Closed end of a hydraulic cylinder, at most 220 bar, 240 needed a year. Datum: the foot of the mounting eye, with z toward the piston.

The eye's foot, 76 × 60 mm, is welded to your outer face at z = 0. The barrel, 120 outside and 100 inside, starts at z = 47 and must be joined pressure-tight, with full strength; the push is 173 kN. The piston has a nose of 70 mm, 22 mm long. At the end of its stroke the nose must land on solid metal at z = 38, with the rest of the piston touching nothing.

Oil comes through a steel pipe of 16 mm, welded in from the side at z = 23, square to the axis. Even with the piston hard against its stop, the oil must reach its full face, or the cylinder starts weakly.

This is a thick disc that has to weld well, so it is turned from S355 bar, 120 mm across. A spigot of 99.7 mm enters the barrel by 8 mm, centres it and backs the root of the weld. A 9 mm bevel lets the weld go through the barrel's 10 mm wall: 173,000 / 3,456 mm² = 50 MPa.

An 80 mm recess takes the nose down to the floor at z = 38. The piston's shoulder then stops 5 mm short of the spigot. As a simply supported plate, the 38 mm floor sees about 1.24 × 22 × 50² / 38² = 47 MPa, before the drillings.

A central oil hole would be covered by the nose. I drill a 20 mm hole 29 mm off the axis instead; it reaches 4 mm past the nose's rim and feeds the ring-shaped gap round it. A 10 mm way from the side meets it, opened to 16 mm for the first 7 mm as the pipe's socket.

The part in build123d (millimetres):

```python
"""Cylinder cap."""

import math
from build123d import *

DRILL_POINT = 0.3  # of the diameter, at 118 degrees


def sin(angle):
    return math.sin(math.radians(angle))


def cos(angle):
    return math.cos(math.radians(angle))


def polar(radius, angle):
    return Vector(radius * cos(angle), radius * sin(angle))


def outline(corners):
    """A polygon; a third number rounds that corner."""
    with BuildSketch() as shape:
        Polygon(*[c[:2] for c in corners], align=None)
        for x, y, *radius in corners:
            if radius:
                fillet(shape.vertices().sort_by_distance((x, y, 0))[0], radius[0])
    return shape.sketch


def turned(profile):
    """The half section of a round piece, from (radius, z) points."""
    return Plane.XZ * outline(profile)


def blind_hole(plane, d, depth):
    """The room of a drilled hole with its point, down from a plane."""
    with BuildPart() as hole:
        revolve(turned([(0, 0), (d / 2, 0), (d / 2, -depth), (0, -depth - DRILL_POINT * d)]), Axis.Z)
    return plane * hole.part


def face_at(point, normal):
    return Plane(origin=point, z_dir=normal)


LEAD_IN = 1
BORE = 100
BARREL_D = 120
EYE_FOOT = 55
CAP_T = 47
CAP_SPIGOT = 8
WELD_BEVEL = 9
CAP_FLOOR, CAP_RECESS_D, CAP_WAY_D = 38, 80, 10  # the piston's nose stops on the floor
CAP_WAY_R = 29  # the oil comes in beside the nose, and so reaches the whole piston at its stop
BARREL_AT = EYE_FOOT + CAP_T
CAP_PORT_AT, ROD_PORT_AT, ROD_PORT_ANGLE = 78, 536, -20
PIPE_D = 16
PIPE_IN = 53
CAP_PORT, ROD_PORT = (face_at(polar(BARREL_D / 2, angle) + Vector(0, 0, z), polar(1, angle)) for angle, z in ((90, CAP_PORT_AT - EYE_FOOT), (ROD_PORT_ANGLE, ROD_PORT_AT - BARREL_AT)))
CAP_OUTSIDE = [(BARREL_D / 2 - 3, 0), (BARREL_D / 2, 3), (BARREL_D / 2, CAP_T - WELD_BEVEL), (BARREL_D / 2 - WELD_BEVEL, CAP_T), (BORE / 2 - 0.15, CAP_T),
               (BORE / 2 - 0.15, CAP_T + CAP_SPIGOT - LEAD_IN), (BORE / 2 - 0.15 - LEAD_IN, CAP_T + CAP_SPIGOT)]
CAP_RECESS = [(CAP_RECESS_D / 2, CAP_T + CAP_SPIGOT), (CAP_RECESS_D / 2, CAP_FLOOR)]
CAP_HOLES = [(face_at((0, CAP_WAY_R, CAP_FLOOR), (0, 0, 1)), 2 * CAP_WAY_D, CAP_FLOOR - CAP_PORT.origin.Z + CAP_WAY_D / 2), (CAP_PORT, PIPE_D, BARREL_D / 2 - PIPE_IN),
             (CAP_PORT, CAP_WAY_D, BARREL_D / 2 - CAP_WAY_R - CAP_WAY_D / 2)]

with BuildPart() as cap:
    revolve(turned([(0, 0), *CAP_OUTSIDE, *CAP_RECESS, (0, CAP_FLOOR)]), Axis.Z)
    for hole in CAP_HOLES:
        add(blind_hole(*hole), mode=Mode.SUBTRACT)

result = cap.part
```
